Tubes in a shaking block at up to 95 °C need a cover that the user can see through, put on and pull off with one hand at about 10 N, and that stays on at 37 m/s². It stands on a shoulder round the block; above the shoulder the block measures 103.4 x 69.8 mm at its foot with R5 corners, narrows upward with 1° of draft and is 8 mm high, and closed tubes reach 12 mm above the shoulder. Each long face has two slots, 7 mm wide, 1.8 high and 0.8 deep, centred 25 mm either side of the middle and 2 mm above the shoulder. The yearly need is 3,000, wiped cold with 70% ethanol.

Clear, tough and stiff at 95 °C points to polycarbonate, moulded as a plain box with 1.8 mm walls and 1° of draft.

The inside has 0.3 mm of play a side, so the lid drops on easily even when warm. Play alone would let it rattle, so four ribs inside the long walls, in line with the slots, reach 0.2 mm inside the block's outline at the shoulder, and 0.13 to 0.16 mm into its drafted faces where they touch. They spread the walls slightly and take up the play.

At its foot each rib ends in a round bead that stands in another 0.3 mm and clicks into a slot. The bead is part of a ball, so it rides out again when the lid is pulled, and it strips off the mould's core without a slide.

The lid is 26 mm high, which leaves about 12 mm above the tubes and a wall tall enough to grip. Outside edges are rounded to R3 at the top. The force on and off is still to be tested.

CAD program (CadQuery, mm):

```python
"""Lid."""

import cadquery as cq

shoulder_z = 20
jacket_top = (103.4, 69.8, 5)
slot_x = 25
slot_z = 22
lid_h = 26
lid_t = 1.8
lid_play = 0.3
rib_r, lid_grip, lid_catch = 1.2, 0.2, 0.3


def pad(size, height, draft=0):
    """A rounded rectangle (length, width, radius), extruded from z = 0."""
    length, width, radius = size
    outline = cq.Sketch().rect(length, width).vertices().fillet(radius)
    return cq.Workplane("XY").placeSketch(outline).extrude(height, taper=draft)


def grown(size, by):
    return size[0] + 2 * by, size[1] + 2 * by, size[2] + by


inside, bead_z, rib_y = grown(jacket_top, lid_play), slot_z - shoulder_z, jacket_top[1] / 2 - lid_grip + rib_r

# ribs spread the long walls, and their beads click into the block's slots
ribs = (
    cq.Workplane("XY", origin=(0, 0, bead_z))
    .rarray(2 * slot_x, 2 * rib_y, 2, 2)
    .circle(rib_r)
    .extrude(lid_h - bead_z, taper=-0.6)
)
beads = (
    cq.Workplane("XY", origin=(0, 0, bead_z))
    .rarray(2 * slot_x, 2 * (rib_y - lid_catch), 2, 2)
    .sphere(rib_r)
)
hollow = (
    pad(inside, lid_h - lid_t, 1)
    .faces(">Z")
    .edges()
    .fillet(3 - lid_t)
    .cut(ribs)
    .cut(beads)
)

lid = (
    pad(grown(inside, lid_t), lid_h, 1)
    .faces(">Z")
    .edges()
    .fillet(3)
    .cut(hollow)
)

result = lid
```
